- Catches rain off the left edge of an outdoor landing pad; one piece of a watertight tray.
- Datum: x outward from the pad's edge, y rearward from the tray's middle, z = 0 on the steel headers below.
- Pad underside at z = 100. A 6 mm foam seal under it, centred at x = −16 and starting at y = −488, wants squeezing by a third.
- A kerb joins it at x = 150.5, end walls at y = ±676.5.
- Cross gutters run in ahead of y = −638.5 and behind y = 590. The front one goes on along the inside of the wall to y = −478.
- A carriage rail stands in it on 2 mm shims, which let water under its foot to the drain. It is bolted through to the headers: M6 at x = 4 and 136, y = ±659.
- A drain tail with a 17 mm bore leads off at x = 134, y = 530.
- A moving arm parks across the line of the foam seal: y = −672 to −573, z = 77.5 to 87.5.
- Rain, frost, dirt. 40 a year.

Water stands here and the neighbours are welded on, so I use 1.5 mm stainless 304, laser cut and folded once. The floor is 1,353 mm long, and a single wall rises along its inner side under the pad. The other sides stay open for their neighbours' seams.

The wall is 96 mm high. That leaves 4 mm to the pad and squeezes the 6 mm foam by a third. It stands 16 mm inside the pad's edge, so drips fall on the wet side. It runs only from y = −638.5 to 590, where the cross gutters enter.

The parked arm crosses the wall line, so the wall drops to 62 mm as far as y = −540. This leaves 15.5 mm under the arm and 33 mm behind it. The notch opens only into the front gutter, and the foam starts behind it.

Four 6.6 mm holes pass the rail's bolts; the headers carry the load, not the sheet. The bolts are set in sealant, as water stands round them. The floor has no fall, so a thin film of water stays after rain.

The part in build123d (millimetres):

```python
"""Left gutter. Here x runs to the right from the cabinet's middle, and the pad's left edge is at x = -1288: the brief's x is -1288 minus this one. y and z are the brief's."""

from build123d import *

DEPTH = 1500
SETBACK, GAP = 3, 4
FACE_Y = DEPTH / 2 - SETBACK
MEMBER_W = 40
PAN = 34  # depth of doors and vent panels
FRAME_Y = FACE_Y - PAN - GAP  # front of the uprights
UPRIGHT_D = 30
BAY_Y = FRAME_Y - UPRIGHT_D
HEADER_Y = BAY_Y - MEMBER_W / 2
PAD_REAR = 678
GUTTER_T = 1.5
RIM_H = 96
GUTTER_Y = PAD_REAR
SPLASH_Y = -638.5
RIM_XS = {-1: -1272, 1: 1356}
RIM_YS = (-478, 590)
ARM_NOTCH_Y, ARM_NOTCH_Z = -540, 62
HOSES = {"Gutter": 25, "Hatch": 18}
TRACK_X = -1358
TRACK_BOLT_X = 66
CARRIAGE_CHAIN_AT = (-1459, -84)
KERB_X = -1440
CLEAR = {3: 3.4, 4: 4.5, 5: 5.5, 6: 6.6, 8: 9, 10: 11}
X = Vector(1, 0, 0)
Z = Vector(0, 0, 1)
ON_BASE = (Align.CENTER, Align.CENTER, Align.MIN)
CUT = Mode.SUBTRACT


def at(origin, z=Z, x=None):
    """A place whose own z, and x if given, point these ways."""
    return Plane(origin=origin, z_dir=z, x_dir=x).location


def grid(xs, ys, zs):
    return [(x, y, z) for x in xs for y in ys for z in zs]


def both(size, middle=0):
    return (middle - size, middle + size)


def block(xs, ys, zs, mode=Mode.ADD):
    with Locations((sum(xs) / 2, sum(ys) / 2, sum(zs) / 2)):
        Box(abs(xs[1] - xs[0]), abs(ys[1] - ys[0]), abs(zs[1] - zs[0]), mode=mode)


def rounds(points, way, d, length, mode=Mode.ADD):
    with Locations(*[at(p, way) for p in points]):
        Cylinder(d / 2, length, align=ON_BASE, mode=mode)


def holes(points, way, d, depth):
    rounds(points, way, d, depth, CUT)


def prism(outline, plane, amount, mode=Mode.ADD):
    """Extrudes corners (u, v) or (u, v, radius) from a plane."""
    with BuildSketch(plane) as sketch:
        add(Face(Wire.make_polygon([corner[:2] for corner in outline])))
        for u, v, radius in (corner for corner in outline if len(corner) == 3):
            fillet(sketch.vertices().sort_by_distance((u, v, 0))[0], radius)
    extrude(sketch.sketch, amount, dir=plane.z_dir, mode=mode)


def oblong(us, vs, radius=0):
    return [(u, v, radius) if radius else (u, v) for u, v in ((us[0], vs[0]), (us[1], vs[0]), (us[1], vs[1]), (us[0], vs[1]))]


def flange(edge, out, half, t, height, up=Z, wider=0):
    """A square bend of inside radius t and its leg. edge: the middle of the face that the leg stands off, at the outside of the leg."""
    along = out.cross(up)
    plane = Plane(origin=Vector(edge) - along * half, x_dir=out, z_dir=along)
    with BuildSketch(plane) as bend:
        with Locations((-2 * t, 2 * t)):
            Circle(2 * t)
            Circle(t, mode=CUT)
            Rectangle(2 * t, 2 * t, align=(Align.MIN, Align.MAX), mode=Mode.INTERSECT)
    extrude(bend.sketch, 2 * half, dir=along)
    prism(oblong((-t, 0), (2 * t, height)), plane.offset(-wider), 2 * (half + wider))


DRAINS = {"left": (-1422, 530), "rear": (-1240, 612), "right": (1410, 590), "overflow": (CARRIAGE_CHAIN_AT[0], 590), "sump": (10, -590)}
TAIL_BORES = {kind: d - 8 for kind, d in HOSES.items()}
FLOOR_EDGES = {side: x + side * 2 * GUTTER_T for side, x in RIM_XS.items()}  # where the side gutters' floors end
GUTTER_HALF = GUTTER_Y - GUTTER_T


def side_gutter(side, edge, screws, drain):
    """Its inner wall stops short at both ends, where the other gutters run in."""
    rim = RIM_XS[side]
    block((FLOOR_EDGES[side], edge), both(GUTTER_HALF), (0, GUTTER_T))
    flange((rim, (SPLASH_Y + RIM_YS[1]) / 2, 0), X * -side, (RIM_YS[1] - SPLASH_Y) / 2, GUTTER_T, RIM_H)
    block(both(GUTTER_T, rim), (SPLASH_Y, ARM_NOTCH_Y), (ARM_NOTCH_Z, RIM_H), CUT)  # the bar's arm passes here
    holes(grid(screws, both(HEADER_Y), [0]), Z, CLEAR[6], GUTTER_T)
    holes([(*drain, 0)], Z, TAIL_BORES["Gutter"], GUTTER_T)


with BuildPart() as gutter:
    side_gutter(-1, KERB_X + GUTTER_T, both(TRACK_BOLT_X, TRACK_X), DRAINS["left"])

result = gutter.part
```
